- Small sleeve in the mouth of a push-in fitting for 6 mm tube. It keeps the toothed grip ring in, and guides the collar that releases the tube.
- Datum: the front face of the fitting's brass body, depths inward.
- Body: bore 9.2 mm, 4.6 mm deep to a seat, with only 0.4 mm of wall around it.
- Grip ring: 9.15 mm across, 0.15 mm thick, lying on the seat. It must keep 0.2 mm of end play, and its teeth hinge on an 8.4 mm circle.
- Collar: a 7.8 mm nylon sleeve with two sprung barbs, 8.4 mm across. They snap in from the front and catch 1.7 mm deep. The collar then travels 0.8 mm inward, where its 10 mm head must meet a stop.
- The tube pulls on the grip ring with 30 N at 1.05 MPa.
- Assembled by hand; 200,000 a year.

With 0.4 mm of wall in the body there is no depth for a thread, so the guide is a press fit: 9.22 mm in a 9.2 mm bore. I estimate that it holds about 100 N against the tube's 30 N; a push-out test must confirm this. A short chamfer at the inner end starts it straight.

Turned brass holds the close outside diameter that such a fit needs, and matches the body's expansion.

The length does the adjusting. At 4.25 mm, pressed flush by a flat ram, it leaves 4.6 - 4.25 = 0.35 mm for the 0.15 mm ring, and so 0.2 mm of play.

Inside, an 8.0 mm bore guides the 7.8 mm collar for the first 1.7 mm. Behind this lip the bore opens to 8.5 mm, where the 8.4 mm barbs catch and slide. The wide bore runs out to the inner end. The front face stops the collar's head after 0.8 mm.

The part in FreeCAD (millimetres):

```python
"""Outlet guide."""

import FreeCAD as App
import Part
from FreeCAD import Vector

OUTLET = {"sleeve": 7.8, "guide": 9.2, "fit": 0.02}
GUIDE_L = 4.25
PLAY = 0.2
BARB_AT = 1.7
BARB = 0.3


def turned(profile):
    points = [Vector(r, 0, z) for r, z in profile]
    face = Part.Face(Part.makePolygon(points + points[:1]))
    return face.revolve(Vector(0, 0, 0), Vector(0, 0, 1), 360)


def guide_sizes(f):
    """Outside (a press fit), the collar's bore, and the bore that the collar's barb runs in."""
    return f["guide"] + f["fit"], f["sleeve"] + PLAY, f["sleeve"] + 2 * BARB + 0.1


outer, bore, wide = (d / 2 for d in guide_sizes(OUTLET))

result = turned([(bore, 0), (outer, 0), (outer, GUIDE_L - 0.3), (outer - 0.1, GUIDE_L), (wide, GUIDE_L),
                 (wide, BARB_AT), (bore, BARB_AT)])
Part.show(result)
```
